A robot gripper has a hollow nose on one side, open toward the arm. This part closes the opening and hides the wires inside. Heights are from the opening's plane, plus into the nose; x runs from the gripper's axis.

- Nose: outline 30 mm wide, out to x = 56, with 6 mm corners. Its walls are 3 mm thick at the opening.
- Beside the opening, on the arm's side: a round metal disc, 75 mm across, centred on the gripper's axis.
- Two M3 × 40 screws come through the nose from its far side, at x = 48.5 and 9 mm to either side of the middle. Their tips end 2 mm above the opening.
- No load but the screws' pull and a knock by hand.
- Dry indoor use, 6,000 a year.

The screws arrive from the far side and stop inside the nose, so the cover must bring threads to them. That asks for bosses on a thin plate, which one shot of moulding gives. I take PA6 with 30% glass, as the M3 threads sit directly in the plastic.

The plate is 2 mm thick and follows the nose's outline. A round cut of 37.7 mm radius leaves 0.2 mm to the metal disc.

Each boss is 8 mm high, so 6 mm of screw engages, twice the thread's diameter. At its foot it is 5.8 mm across and stands 0.1 mm from the nose's side wall. The two bosses thus also place the cover sideways, and no separate rim is needed. They taper by 1.5° to leave the mould and to find their way in.

All screw heads are on the nose's far side, so the face toward the arm shows only the ends of the two threaded holes.

CAD program (OpenSCAD, mm):

```openscad
// Nose cover. Closes the back of the nose, whose opening lies at z = 6 here; +z runs into the nose.

$fn = 192;

GRIP_R = 37.5;
NOSE = 56;
NOSE_W = 30;
NOSE_SCREWS = [[48.5, 9], [48.5, -9]];
NOSE_COVER = 2;
NOSE_BOSS_R = 2.9;
NOSE_BOSS = 8;
COUPLING = 6;
eps = 0.01;

function lean(depth, angle) = depth * tan(angle);

module rounded_rectangle(length, width, corner) {
    offset(r = corner)
        square([length - 2 * corner, width - 2 * corner], center = true);
}

module nose_cover_moulding() {
    translate([0, 0, COUPLING - NOSE_COVER])
        linear_extrude(height = NOSE_COVER)
            difference() {
                translate([NOSE / 2, 0])
                    rounded_rectangle(NOSE, NOSE_W, 6);
                circle(r = GRIP_R + 0.2);
            }

    for (p = NOSE_SCREWS)
        translate([p[0], p[1], COUPLING - eps])
            cylinder(h = NOSE_BOSS + eps,
                     r1 = NOSE_BOSS_R + lean(eps, 1.5),
                     r2 = NOSE_BOSS_R - lean(NOSE_BOSS, 1.5));
}

difference() {
    nose_cover_moulding();
    for (p = NOSE_SCREWS)
        translate([p[0], p[1], COUPLING - NOSE_COVER - eps])
            cylinder(h = NOSE_COVER + NOSE_BOSS + 2 * eps, r = 1.5);
}
```
